One of two frame plates of a 1 t chain hoist, between chain and gears. 3,000 a year; damp, dusty rooms. Positions are (x, z) in mm from the load line and sprocket axis.
- Hook axle, 15.85: (0, 111), pulls up with 8.2 kN. Stop pin, 7.7: (-25, 118.5).
- Ball bearings, up to 6 kN: 75 outside at (34.2, 0); 47 at (-43.8, 0).
- Stay spigots, 11.95: (-120, ±51), (108, ±51).
- Wire conduits, 21.6: (-140, ±20).
- Rocking shaft, 8: (34.2, -79). It enters from the gear side with O-rings 8.7 across, which seal in the plate.
- Gear case: M6 at (-84, ±76), (80, ±65.5); 6 mm dowels at (-129, 0), (113, 0).
- Cover rim, 338 x 200, centred on (-9, 0): M6 at (153, 0), (-171, 0), (53, ±94), (-71, ±94).
- M5 earth screws: (-100, 68), (128, 25).

Everything mates through flat faces and round holes, so one flat plate does it: S355, 8 mm, laser cut and painted. The paint is kept out of the holes and off a 14 mm circle round each earth screw on the gear side, so that the 12 mm earth tags lie on bare steel. The axle presses on it with 8,200 / (15.85 x 8) = 65 MPa.

The outline follows the cover's rim. A tab rises to z = 127.5 and leaves 8.5 mm of steel above the axle hole.

The gears depend on the distance between the two bearing seats, so both are cut small and then bored in one set-up, 0.015 over the bearings' size. The four stay holes are also cut small, and bored to 12 in that set-up: the spigots line up the two plates with 0.05 of play, and a laser holds only about 0.1 in 8 mm plate. A reamer would follow the laser's hole and keep its error of place. The dowel holes are reamed and the screw holes tapped in a jig.

The O-rings are 8.7 across and the shaft's hole is 8.1, so a square edge would shave them. On the gear side the hole therefore opens to 9.2 with a 20 degree lead-in, blended into the bore with a 2 mm radius. It is milled in the same set-up as the seats. There the hole itself, cut small, is bored to 8.1, true to the lead-in, because an O-ring would leak and wear on a laser-cut wall.

The part in CadQuery (millimetres):

```python
"""Gear plate, laid flat: y here is the brief's z, and the face at z = 0 is the gear side."""

import math

import cadquery as cq

BODY_X, RIM = -9, (169, 100, 95, 79, 16)
TAB_FOOT, TAB_HEAD, TAB_TOP, TAB_R = 93, 87, 127.5, 8
PLATE_T = 8
STAYS = [(x, z) for x in (-120, 108) for z in (-51, 51)]
STAY_HOLE = 12
CONDUITS = [(-140, 20), (-140, -20)]
CONDUIT_HOLE = 22
AXLE_Z = 111
AXLE_HOLE = 16
STOP_PIN_AT = (-25, 118.5)
STOP_PIN_HOLE = 8
COVER_SCREWS = [(162, 0), (62, 94), (-62, 94), (-162, 0), (-62, -94), (62, -94)]
MAIN_X = 34.2
PINION_1 = (1, 13, 0.5)
WHEEL_1 = (1, 143, -0.5)
SECOND_X = MAIN_X - (PINION_1[1] + WHEEL_1[1]) * PINION_1[0] / 2
BEARINGS = {"6009": (45, 54, 75, 16), "6204": (20, 28.6, 47, 14), "6005": (25, 32, 47, 12), "6004": (20, 27, 42, 12)}
SEAT_PLAY = 0.015
CASE_SCREWS, DOWELS, DOWEL = [(-84, 76), (-84, -76), (80, 65.5), (80, -65.5)], [(-129, 0), (113, 0)], (6, 16)
LIMIT_Z = -79
LIMIT_HOLE = 8.1
SEAL_LEAD_IN = (9.2, 20, 2)  # mouth, angle and blend by which the shaft's O-rings enter each plate from the gear side, ISO 3601-2
EARTH_SCREWS = [(-100, 68), (128, 25)]


def holes(plate, places, diameter):
    return plate.faces(">Z").workplane(origin=(0, 0, PLATE_T)).pushPoints(places).hole(diameter)


def side_plate():
    w, h, top, side, radius = RIM
    mouth, angle, blend = SEAL_LEAD_IN
    half = [(top, -h), (w, -side), (w, side), (TAB_FOOT, h + 0.6), (TAB_HEAD, TAB_TOP)]
    outline = half + [(-x, z) for x, z in reversed(half)]
    plate = (
        cq.Workplane("XY")
        .polyline([(BODY_X + x, z) for x, z in outline])
        .close()
        .extrude(PLATE_T)
    )
    plate = plate.edges("|Z").filter(lambda e: e.Center().y < h).fillet(radius)
    plate = plate.edges("|Z").filter(lambda e: e.Center().y > h).fillet(TAB_R)
    plate = holes(plate, [(MAIN_X, 0)], BEARINGS["6009"][2] + SEAT_PLAY)
    plate = holes(plate, [(0, AXLE_Z)], AXLE_HOLE)
    plate = holes(plate, [STOP_PIN_AT], STOP_PIN_HOLE)
    throat = (mouth - LIMIT_HOLE) / 2 / math.tan(math.radians(angle))
    plate = (
        plate.faces("<Z")
        .workplane(origin=(MAIN_X, LIMIT_Z, 0))
        .cskHole(LIMIT_HOLE, mouth, 2 * angle)
        .edges(cq.selectors.NearestToPointSelector((MAIN_X, LIMIT_Z, throat)))
        .fillet(blend)
    )
    plate = holes(plate, STAYS, STAY_HOLE)
    plate = holes(plate, CONDUITS, CONDUIT_HOLE)
    plate = holes(plate, [(BODY_X + x, z) for x, z in COVER_SCREWS], 6)
    return holes(plate, EARTH_SCREWS, 5)


plate = side_plate()
plate = holes(plate, [(SECOND_X, 0)], BEARINGS["6204"][2] + SEAT_PLAY)
plate = holes(plate, CASE_SCREWS, 6)
plate = holes(plate, DOWELS, DOWEL[0])

result = plate
```
